A pneumatic marking pin needs a cylinder for its piston to run in. Distances are from the floor of the cartridge's bore.

- Piston: hardened steel, 9.97 mm in diameter and 21 mm long. It has no seal and moves 9 mm, its front from 23 to 32 mm.
- Rear: a urethane pad, 2 mm thick, which should press this part forward.
- Front: a hardened stop washer at 32 mm.
- The nose's socket, 16 mm in diameter, begins at 18 mm. It is in line with the stylus's guide and must set this part's direction.
- Before that, the cartridge's bore is 16.4 mm and may lie slightly off that line. No air may pass here; a 13.5 x 1.5 mm O-ring is available.
- Air: dry, unlubricated, up to 6.2 bar.

Since the piston has no seal, the bore is the seal. It must be round, smooth and hard, so I turn this sleeve from O1 with grinding stock, harden it to 60 HRC and grind it inside, outside and on the front face. The 10 mm bore leaves the piston 0.03 mm of play.

The outside is ground to 15.985 mm, a slip fit in the nose's socket over 14 mm. Behind that it has 0.2 mm of room all round in the cartridge, so only the nose steers it. An O-ring bridges this gap: the groove's floor is 14 mm in diameter, which leaves 1.2 mm for the 1.5 mm cord, a squeeze of 20%.

The length is 30.3 mm, 0.3 mm more than the space between pad and washer. The pad gives by that much and holds the sleeve against the washer.

The part in FreeCAD (millimetres):

```python
"""Sleeve, standing on its rear face, with z pointing forward.

The rear face lies 1.7 mm from the floor of the cartridge's bore.
PAD_Z, PISTON_Z, SLEEVE_Z and STOP_Z count from 8 mm behind that floor.
"""

import FreeCAD as App
import Part
from FreeCAD import Vector

LEAD_IN = 0.4

PAD_Z = 8
PAD_T = 2
PAD_SQUEEZE = 0.3
SLEEVE_D = 16
BORE_D = 10
GROOVE_D, GROOVE_Z, GROOVE_W = 14, 6, 2
PISTON_L = 21
PIN_STROKE = 9
PISTON_Z = PAD_Z + PAD_T
SLEEVE_Z, STOP_Z = PISTON_Z - PAD_SQUEEZE, PISTON_Z + PISTON_L + PIN_STROKE
SLEEVE_L = STOP_Z - SLEEVE_Z
SLEEVE_FIT = SLEEVE_D - 0.015

sleeve = Part.makeCylinder(SLEEVE_FIT / 2, SLEEVE_L)
sleeve = sleeve.makeChamfer(0.5, [e for e in sleeve.Edges if isinstance(e.Curve, Part.Circle)])

groove = Part.makeCylinder(SLEEVE_D, GROOVE_W, Vector(0, 0, GROOVE_Z))
groove = groove.cut(Part.makeCylinder(GROOVE_D / 2, GROOVE_W, Vector(0, 0, GROOVE_Z)))
sleeve = sleeve.cut(groove)

sleeve = sleeve.cut(Part.makeCylinder(BORE_D / 2, SLEEVE_L))
sleeve = sleeve.cut(Part.makeCone(BORE_D / 2, BORE_D / 2 + LEAD_IN, LEAD_IN, Vector(0, 0, SLEEVE_L - LEAD_IN)))

result = sleeve
Part.show(result)
```
